- Holds a 610 x 610 x 70 mm, 3.5 kg filter panel upright in the side cabinet of a walk-through air shower, and encloses the pressure space behind it.
- Datum: centre of the face on which the filter's gasket seats.
- Shelves close the space 488 mm above and below. The cabinet's outer wall is 118.8 mm behind. The sheet is welded to all three, and silicone seals the seams from inside.
- The gasket lies on the filter's outer 20 mm; nearly all inside it must pass air.
- Four pillars with 10 mm pins pass through the seat at ±315 mm across and ±295 mm up, and are welded tight to it all round.
- A stiff frame, 40 mm deep, lies behind the gasket and takes its force of 472 N a pillar. It is welded to the seat; with the pillars, the clamp bars and the ledge under the filter it weighs 4.5 kg.
- Air at up to 800 Pa enters through the lower shelf, by an opening that reaches from 31 to 105 mm behind the seat.
- Cable glands 26 mm wide stand at ±410 mm across; keep clear of them.
- 600 a year.

The frame behind the seat takes the clamping force, so this sheet has only 800 Pa and 8 kg to hold: the filter's 3.5 kg, and 4.5 kg of frame, pillars, bars and ledge. Stainless 304 of 1 mm does that.

The shelves and the outer wall already close three sides. What is missing is a hat section: a seat 700 wide, two sides running back to the wall, and a 20 mm welding flange on each. It is laser-cut and takes four folds. At 976 long it fills the height between the shelves. The flanges end 370 from the middle, 27 short of the glands.

The opening is 610 - 2 x 20 = 570 mm square, so the gasket's rim keeps its full seat, and only the corners' 10 mm radius masks any filter area. Holes of 10.2 pass the pillars' 10 mm pins with little play, since the pillars also guide the filter.

The model, in CadQuery:

```python
"""Filter housing, modelled lying down: y is up in the cabinet, and z points from the seat toward the filter."""

import cadquery as cq

HEIGHT = 2100
SHEET = 1.2
FLANGE = 20
CUTOUT_R = 10
ROOF_H = 115
CABINET_W = 300
FLOOR_Z = 47
ROOF_Z = HEIGHT - ROOF_H
SEAMS = (FLOOR_Z + 1, 590, 1626, ROOF_Z - 1)
APRON = 60
FAN_SHELF_Z, PLENUM_SHELF_Z = SEAMS[1] + APRON / 2, SEAMS[2] - APRON / 2
HEPA = 610
HEPA_RIM = 20
SEAT_X, HOUSING_Y, HOUSING_T = 180, 350, 1
SEAT_OPENING = HEPA - 2 * HEPA_RIM
HEPA_SIDE_PLAY = 3
PILLAR_D = 14
PILLAR_HOLE = 10.2
PILLAR_PITCH = (HEPA + 2 * HEPA_SIDE_PLAY + PILLAR_D, HEPA - HEPA_RIM)

deep = SEAT_X - CABINET_W + SHEET + HOUSING_T
inner_r, outer_r = HOUSING_T, 2 * HOUSING_T
wall = HOUSING_Y - HOUSING_T

housing = (
    cq.Workplane("XZ")
    .moveTo(0, 0)
    .lineTo(HOUSING_Y - outer_r, 0)
    .tangentArcPoint((HOUSING_Y, -outer_r), relative=False)
    .lineTo(HOUSING_Y, deep - inner_r if deep > 0 else deep + inner_r)
    .tangentArcPoint((HOUSING_Y + inner_r, deep), relative=False)
    .lineTo(HOUSING_Y + FLANGE, deep)
    .lineTo(HOUSING_Y + FLANGE, deep - HOUSING_T)
    .lineTo(wall + outer_r, deep - HOUSING_T)
    .tangentArcPoint((wall, deep - HOUSING_T + outer_r), relative=False)
    .lineTo(wall, -HOUSING_T - inner_r)
    .tangentArcPoint((wall - inner_r, -HOUSING_T), relative=False)
    .lineTo(0, -HOUSING_T)
    .mirrorY()
    .extrude((PLENUM_SHELF_Z - FAN_SHELF_Z) / 2, both=True)
)

# air opening within the seat of a 610 x 610 HEPA panel
seat = (
    cq.Workplane("XY")
    .rect(SEAT_OPENING, SEAT_OPENING)
    .extrude(-HOUSING_T)
    .edges("|Z")
    .fillet(CUTOUT_R)
)
pillar_holes = (
    cq.Workplane("XY")
    .rarray(*PILLAR_PITCH, 2, 2)
    .circle(PILLAR_HOLE / 2)
    .extrude(5, both=True)
)

result = housing.cut(seat).cut(pillar_holes)
```
